A 0.45 kg battery, 94 mm wide, 68 long and 36 high, lies in the bottom of a pool robot's dry box and must stay put when the robot is carried upside down and shaken at 3 g. From the middle of the battery's top, the only two screw bosses (2.9 mm screws) stand 55 mm to each side, 30 mm ahead and 8.6 mm higher; a foam pad of 30 x 56 x 2 mm, to be squeezed to 1.4, lies on the middle of the battery. Two motors hang over it from 15 mm ahead to the rear and leave a gap 46 mm wide between them, a third motor stands from 39 mm ahead, and 50,000 brackets are needed a year.

The motors decide the shape: a T. Its bar, 119 mm wide and 10 long, passes in front of the two motors, and its tongue, 30 mm wide, reaches back between them over the whole pad and runs on, 10 mm wide, to a third screw behind the battery.

The plate is 2.8 mm thick. Three ribs, 7.2 mm deep, run along the tongue's underside, stiffen it and press on the pad. At 3 g the battery pushes with 13 N, 30 mm behind the front screws and 38.5 mm ahead of the third; 13 × 30 × 38.5 / 68.5, or 219 N mm, on a section modulus of about 109 mm³ gives 2 MPa. The narrow end, with 60 N mm on 13 mm³, takes 4.6 MPa, still little for ABS.

The third screw takes 13 × 30 / 68.5, or about 6 N, and the front two some 4 N each. A cross rib stiffens the bar between them against bending, but hardly against twisting. A two-plate mould makes it without slides.

The front two lie on one line, and with them alone the battery would twist the bar. Each half of it would take 195 N mm over some 35 mm; with a torsion constant of about 70 mm⁴ and a shear modulus of 800 MPa that is 0.12 rad, which would lift the battery's middle by some 3.7 mm, and the pad's squeeze makes up only 0.6. With the third screw the bar just bends: 7.3 N in the middle of 110 mm, with a second moment of area of about 190 mm⁴ and a modulus of 2200 MPa, give 0.5 mm, which is 0.3 at the battery's middle. The tongue's own bending adds 0.1, so the squeeze makes up the whole 0.4 and the battery stays put.

The third boss is asked of the box's designer: 6 mm thick, as high as the other two and 38.5 mm behind the battery's middle. It joins the box's rear wall, and its front runs down the side of the battery's hollow, some 1 mm clear of the battery, so that the mould's core still draws.

CAD program (FreeCAD, mm):

```python
"""Battery bracket. z is up and -y is ahead; the middle of the battery's top lies at (0, 146, 68.4)."""

import math
import FreeCAD as App
import Part
from FreeCAD import Vector

WALL = 2.8
SUMP_Z = 31
BATTERY, BATTERY_Y, PAD, PAD_SQUEEZE, BRACKET_Z = (94, 68, 36), 146, (30, 56, 2), 0.6, 77
BRACKET_SCREWS = [(55, 116), (-55, 116), (0, 184.5)]  # the third, behind the battery, keeps the bar from twisting
SMALL = 2.9  # thread-forming screws
CLEAR = {SMALL: 3.2}


def tan(degrees):
    return math.tan(math.radians(degrees))


def bearing(a, b):
    return math.degrees(math.atan2(b[1] - a[1], b[0] - a[0]))


BATTERY_Z = SUMP_Z + PAD[2] - PAD_SQUEEZE


def mirrored(half):
    return [*half, *((-p[0], *p[1:]) for p in reversed(half))]


def outline(points, z):
    """A flat face at height z through square corners (x, y, radius)."""
    corners, edges = [], []
    for before, here, after in zip([points[-1], *points], points, [*points[1:], points[0]]):
        at, r = Vector(here[0], here[1], z), here[2]
        a = (at - Vector(before[0], before[1], z)).normalize()
        b = (Vector(after[0], after[1], z) - at).normalize()
        corners.append((at - a * r, at + (b - a) * (r * (1 - math.sqrt(0.5))), at + b * r))
    for here, after in zip(corners, [*corners[1:], corners[0]]):
        edges.append(Part.Arc(*here).toShape())
        if (after[0] - here[-1]).Length > 1e-6:
            edges.append(Part.LineSegment(here[-1], after[0]).toShape())
    return Part.Face(Part.Wire(edges))


def tie(at, to, z0, z1, thick=1.6):
    """A rib in plan from one point to another, hanging from z0 and thinner toward z1."""
    length, high = math.dist(at, to), z0 - z1
    inset = high * tan(0.5)
    # the wedge narrows along its y, which is then turned to point down
    rib = Part.makeWedge(0, 0, -thick / 2, -thick / 2 + inset, inset,
                         length, high, thick / 2, thick / 2 - inset, length - inset)
    turn = App.Rotation(Vector(0, 0, 1), bearing(at, to)) * App.Rotation(Vector(1, 0, 0), -90)
    rib.Placement = App.Placement(Vector(at[0], at[1], z0), turn)
    return rib


(x, y), low = BRACKET_SCREWS[0], BATTERY_Z + BATTERY[2] + PAD[2] - PAD_SQUEEZE
half, end = PAD[0] / 2, BATTERY_Y + PAD[1] / 2
tip = BRACKET_SCREWS[2][1] + 2.7  # 0.4 short of the box's rear wall

plate = outline(mirrored([(x + 4.5, y - 5, 4), (x + 4.5, y + 5, 4), (half, y + 5, 6), (half, end, 3), (5, end, 3), (5, tip, 3)]), BRACKET_Z).extrude(Vector(0, 0, WALL))
ribs = [tie((k, y - 3), (k, end - 2), BRACKET_Z, low) for k in (2 - half, 0, half - 2)]
ribs.append(tie((6 - x, y - 2), (x - 6, y - 2), BRACKET_Z, low + 1))
holes = [Part.makeCylinder(CLEAR[SMALL] / 2, WALL, Vector(*at, BRACKET_Z)) for at in BRACKET_SCREWS]

result = plate.multiFuse(ribs).cut(holes).removeSplitter()
Part.show(result)
```
